Air pads on a measuring machine are squared up by screws through the wall behind them. Design that screw. It pushes on its pad through a 6 mm steel ball, which it must hold and which seats in a cone in the pad's back.

Distances from the guide surface:

- Large pads: ball centre at 17 mm, wall from 24 to 38 mm.
- Small pads: ball centre at 13 mm, wall from 17 to 29 mm.

The walls are threaded M10 x 0.75. A 5 mm thick lock nut goes on from outside, after the screw is in. One design must serve both cases. A fitter sets it by tens of micrometres from the side, with the machine afloat and as little as 20 mm free beyond the wall. Force on the ball: up to 1,300 N. We use 3,000 a year.

The large pads decide the length. From the screw's tip at 16.7 mm, through the wall and the nut, is 26.3 mm; a 28 mm thread leaves 1.7 mm for setting. In the thinner wall the same screw just stands out further.

The pitch gives the fineness: 0.75 mm a turn is about 20 µm for 10°.

For access from the side I put a hexagon on the outer end, 7 mm across flats and 5 mm high. Its corners measure 8.1 mm, less than the thread's core, so the lock nut slips over it.

The ball is bonded in a drilled seat, 6.1 mm in diameter, with its centre 0.3 mm inside. That leaves 2.7 mm standing out to rock in the pad's cone. The ball rests on the seat's drilled cone, so the load goes straight into the screw's 9.1 mm core: 1,300 N makes about 20 MPa there.

I choose 42CrMo4, turned, threaded, milled to the hexagon, then hardened and blackened, so that spanners and repeated setting don't spoil it.

CAD program (build123d, mm):

```python
"""Adjuster. z = 0 is the tip that holds the ball, and z runs outward to the hexagon.
The tip lies 16.7 mm from the guide surface at the large pads, and 12.7 mm at the small ones."""

import math
from functools import cache
from build123d import *

def slope(degrees):
    return math.tan(math.radians(degrees))


DRILL_POINT = slope(31)
BALL = 6
BALL_SEAT, BALL_SUNK = 6.1, 0.3  # the ball is bonded in a drilled seat, with its centre this far inside
BALL_SEAT_L = round(BALL_SUNK + BALL / 2 * math.hypot(1, DRILL_POINT) - BALL_SEAT / 2 * DRILL_POINT, 2)
ADJUSTER_D = 10
ADJUSTER_L = 28
ADJUSTER_FLATS, ADJUSTER_HEAD = 7, 5  # an open spanner sets it from the side, with the machine afloat


def prism(sketch, plane, start, end, taper=0.0, mode=Mode.ADD):
    """Extrudes a sketch from start to end along the plane's normal."""
    way = plane.z_dir * math.copysign(1, end - start)
    extrude(plane.offset(start) * sketch, amount=abs(end - start), dir=way, taper=taper, mode=mode)


def revolved(profile):
    return Solid.revolve(Face(Wire.make_polygon([(r, 0, z) for r, z in profile])), 360, Axis.Z)


def turned(profile, spots=(Location(),), mode=Mode.ADD):
    """Revolves a profile of (radius, z) about each spot's z."""
    add([spot * revolved(profile) for spot in spots], mode=mode)


def hexagon(flats, z0, z1, mode=Mode.ADD):
    with BuildSketch(mode=Mode.PRIVATE) as sketch:
        RegularPolygon(flats / 2, 6, major_radius=False)
    prism(sketch.sketch, Plane.XY, z0, z1, mode=mode)


def drill(spots, d, depth):
    turned([(0, 0), (d / 2, 0), (d / 2, -depth), (0, -depth - d / 2 * DRILL_POINT)], spots, Mode.SUBTRACT)


def adjuster_profile(length):
    r, head = ADJUSTER_D / 2, ADJUSTER_FLATS / math.sqrt(3) + 0.1
    return [(0, 0), (r - 0.6, 0), (r, 0.6), (r, length - 0.6), (r - 0.6, length), (head, length), (head, length + ADJUSTER_HEAD), (0, length + ADJUSTER_HEAD)]


def adjuster_stud(length, bore, depth):
    with BuildPart() as part:
        turned(adjuster_profile(length)[:5] + [(0, length)])
        hexagon(ADJUSTER_FLATS, length, length + ADJUSTER_HEAD)
        drill([Rot(180, 0, 0)], bore, depth)
    return part.part


@cache
def make_adjuster():
    """With its ball bonded in, it is a ball-ended stud."""
    return adjuster_stud(ADJUSTER_L, BALL_SEAT, BALL_SEAT_L)


result = make_adjuster()
```
